In the hip and knee drives of a walking exoskeleton, a push rod joins a ball screw's nut to a crank and carries 2.4 kN rated and 5.3 kN peak, both ways. With zero at the crank's 8 mm pin, x along the screw and y away from the joint's axle, the crank's eye is 15 mm thick and turns on the pin; the nut has an M18 x 1 nose 8 mm long, whose shoulder seats at x = 86, and the 12 mm screw runs on through it to x = 11 at full flexion. At full extension the axle stands at (37.5, −14), with a hub of 18 mm radius, 15 mm thick, and a boss 26 mm long that reaches up to y = −1, while room sideways ends at z = ±14; 240 are needed a year.

Hub and screw both need the middle of the rod, so it is a fork: 26 mm wide, with a 15.4 mm gap up to x = 69 and two cheeks of 5.3 mm. The boss is wider than the gap. The cheeks therefore bow over it, with their lower edge at y = 0 between about x = 28 and 46, which clears the boss by 1 mm.

There each cheek is 13 mm deep and its middle lies 6.5 mm off the line of force. At 5.3 kN that gives 5,300 / 138 + 5,300 x 6.5 / 299 = 154 MPa, which 7075-T6 bears.

The pin is pressed into 7.98 mm holes in the cheeks, and the eye turns on it. The foot is solid for 17 mm and threaded for the nut, with a 13 mm bore beyond to let the screw through. An M3 set screw from the side locks the nut. It is milled from three sides: outline and pin bore, the gap, then the thread from the foot.

The part in FreeCAD (millimetres):

```python
"""Yoke. The push rod: the ball nut screws into its foot, and its cheeks bow round the axle."""

import math
import FreeCAD as App
import Part
from FreeCAD import Vector

PITCH = {3: 0.5, 4: 0.7, 5: 0.8, 6: 1, 8: 1.25, 10: 1.5, 16: 1.5, 18: 1}
LEAD_IN = 0.5
LEVER_T = 15
PIN_D = 8
PIN_SEAT = 7.98
SCREW_D = 12
NOSE_D = 18
NOSE_LONG = 8
YOKE_LONG, YOKE_WIDE, YOKE_FORK, YOKE_GAP = 86, 26, 69, LEVER_T + 0.4
X, Z = Vector(1, 0, 0), Vector(0, 0, 1)


def contour(*corners, z=0):
    """A polygon face at height z; a third number rounds that corner."""
    points, runs = [Vector(c[0], c[1], z) for c in corners], []
    for k, corner in enumerate(corners):
        here = points[k]
        back, on = (points[k - 1] - here).normalize(), (points[(k + 1) % len(points)] - here).normalize()
        radius, half = (corner[2] if len(corner) > 2 else 0), math.acos(max(-1, back.dot(on))) / 2
        reach = radius / math.tan(half)
        runs.append([here + back * reach, here + (back + on).normalize() * (radius / math.sin(half) - radius), here + on * reach] if radius else [here])
    edges = []
    for run, following in zip(runs, runs[1:] + runs[:1]):
        if len(run) == 3:
            edges.append(Part.Arc(*run).toShape())
        if (run[-1] - following[0]).Length > 1e-6:
            edges.append(Part.LineSegment(run[-1], following[0]).toShape())
    return Part.Face(Part.Wire(edges))


def drilled(shape, point, normal, d, depth, mouth=0):
    """A hole into a face, with a 90 degree countersink of diameter mouth."""
    shape = shape.cut(Part.makeCylinder(d / 2, depth, point, normal * -1))
    if mouth:
        shape = shape.cut(Part.makeCone(mouth / 2, d / 2, (mouth - d) / 2, point, normal * -1))
    return shape


def tapped(shape, point, normal, d, depth):
    """A blind thread, with the tap drill three pitches deeper."""
    shape = drilled(shape, point, normal, d, depth)
    return drilled(shape, point, normal, round(d - PITCH[d] + 0.01, 1), depth + 3 * PITCH[d])


half, foot = YOKE_WIDE / 2, Vector(YOKE_LONG, 0, 0)
profile = contour((-9, -9, 8.5), (10, -9, 10), (24, 0, 12), (50, 0, 12), (68, -half, 10), (YOKE_LONG, -half), (YOKE_LONG, half), (24, half, 40), (-9, 7.5, 8.5), z=-half)
part = profile.extrude(Vector(0, 0, YOKE_WIDE))

gap = Part.makeBox(YOKE_FORK + 20, 2 * YOKE_WIDE, YOKE_GAP, Vector(-20, -YOKE_WIDE, -YOKE_GAP / 2))
inner = [e for e in gap.Edges if e.CenterOfMass.x > YOKE_FORK - 0.01 and abs(e.Length - 2 * YOKE_WIDE) < 0.01]
part = part.cut(gap.makeFillet(5.5, inner))

part = drilled(part, Vector(0, 0, half), Z, PIN_SEAT, YOKE_WIDE, PIN_D + 2 * LEAD_IN)
part = tapped(part, foot, X, NOSE_D, NOSE_LONG + 2)
part = drilled(part, foot, X, SCREW_D + 1, YOKE_LONG - YOKE_FORK + 5)
part = drilled(part, Vector(YOKE_LONG - NOSE_LONG / 2, 0, half), Z, 3, half)  # a set screw locks the nut

result = part.removeSplitter()
Part.show(result)
```
